Each of a floor robot's two drive wheels needs a tread that grips tiles, wood and carpet without marking them.

- It sits on an ABS hub 60 mm across and 16.5 mm wide, with a ridge 0.8 mm high and about 2 mm wide round the middle.
- The axle stands 34 mm above the floor.
- A gear case passes 2.5 mm from the hub's outer side, so the part may not bulge sideways.
- The wheel normally carries about 7 N, and 30 N if the whole robot rests on it. The drive can pull 13 N at the rim, forward or back, at up to 0.3 m/s.
- It meets damp floors, grit and the edges of door strips.
- It may not creep round or walk off the hub, and should need no fitting work.
- 200,000 a year.

A separate rubber ring would have to be stretched on by hand 200,000 times a year and could still creep. I mould the tread straight onto the hub in a TPE grade made to bond to ABS; the common grades, made for polypropylene, hardly stick to it. The bond carries the 13 N of drive, and the hub's ridge, which the tread flows round, keeps it from walking sideways.

The axle height fixes the outside at 68 mm, so the tread is 4 mm thick. It is as wide as the hub. Its corners are bevelled by about 1.2 mm, and the running face is very slightly crowned.

For grip on edges I cut 20 grooves into each side, 2 mm wide and 1.6 mm deep, running from the side face to the middle. The two rows are offset by half a pitch, so a block on one side always bridges a groove on the other. At least 1.6 mm of TPE remains between a groove and the ridge.

The model, in CadQuery:

```python
"""Tyre. The wheel's axis is z, pointing outward; z = 0 is the gear case's face, so the hub's outer side lies at z = -2.5 and its inner side at z = -19."""

import cadquery as cq

DRAFT = 1
WHEEL_D = 68
WHEEL_W = 16.5
TYRE_GAP = 2.5
HUB_D = 60

r, R, z0, z1, blocks = HUB_D / 2, WHEEL_D / 2, -TYRE_GAP, -TYRE_GAP - WHEEL_W, 20
middle = (z0 + z1) / 2
section = [(r - 0.2, z1), (R - 1.2, z1), (R - 0.1, z1 + 1.5), (R, middle), (R - 0.1, z0 - 1.5), (R - 1.2, z0), (r - 0.2, z0), (r, middle + 1), (r + 0.8, middle + 0.8), (r + 0.8, middle - 0.8), (r, middle - 1)]
tyre = cq.Workplane("XZ").polyline(section).close().revolve(360, (0, 0, 0), (0, 1, 0))

# grooves of the inner side; turned over about x, they fall between each other on the outer side
grooves = (
    cq.Workplane("XY", origin=(0, 0, z1))
    .polarArray(R + 0.2, 360 * 0.75 / blocks, 360, blocks)
    .rect(3.6, 2)
    .extrude(middle - z1, taper=DRAFT)
)
tyre = tyre.cut(grooves).cut(grooves.rotate((0, 0, middle), (1, 0, middle), 180))

result = tyre
```
